- Keeps a welding robot's torch cable off a gear part that spins round it at about 2,000 rpm.
- Depths count from the tool flange's front face. The flange's bore is 44 mm, and a step down to 40 mm lies 15 mm deep.
- The spinning part has a 30 mm bore, from 26 to 64 mm deep.
- Behind it the wrist housing has a 29.4 mm bore, from 66 to 73 mm deep. It stands still while the flange turns.
- A disc is later screwed onto the front face and covers the bore's edge, down to 34 mm.
- The cable's coupling, 25 mm across, must pass.
- There is no way to grease it. 400 a year.

Between a 25 mm coupling and a 29.4 mm hole there is room for little more than a thin sleeve. The tube is 26 mm inside and 29 mm outside, with a 1.5 mm wall. It stays 0.5 mm clear of the spinning bore and 0.2 mm clear of the housing.

It turns with the flange and may touch the housing behind, and the cable slides in it. Acetal runs dry against both and doesn't scuff the cable's jacket. Turning from tube stock holds the thin wall true.

A collar at the front, 43.7 mm across, drops into the flange's bore and rests on the step at 15 mm. It ends 0.3 mm below the front face, so the disc shuts it in without squeezing it. No screws or glue are needed, and the tube comes out forwards once the disc is off. At the rear it reaches 75 mm deep, past the whole spinning part.

CAD program (FreeCAD, mm):

```python
"""J6 guard tube."""

import FreeCAD as App
import Part
from FreeCAD import Vector

FLANGE_OUT = 127
J6_FACE = 115
J6_GUARD = 29
J6_GUARD_LEN = 75
FLANGE_T = FLANGE_OUT - J6_FACE
SWIVEL_D = 25


def turn(profile):
    """Revolves a closed profile of (radius, height) about Z."""
    points = [Vector(r, 0, z) for r, z in profile]
    face = Part.Face(Part.makePolygon(points + points[:1]))
    return face.revolve(Vector(0, 0, 0), Vector(0, 0, 1), 360)


tube_r = J6_GUARD / 2
flange_r = 43.7 / 2
bore_r = (SWIVEL_D + 1) / 2
bottom, shoulder, top = -J6_GUARD_LEN, -FLANGE_T - 3, -0.3

outside = [
    (tube_r - 0.3, bottom),
    (tube_r, bottom + 0.3),
    (tube_r, shoulder),
    (flange_r - 0.3, shoulder),
    (flange_r, shoulder + 0.3),
    (flange_r, top - 0.3),
    (flange_r - 0.3, top),
]

# A bore with a lead-in at both mouths
inside = [
    (bore_r + 0.3, top),
    (bore_r, top - 0.3),
    (bore_r, bottom + 0.3),
    (bore_r + 0.3, bottom),
]

result = turn(outside + inside)
Part.show(result)
```
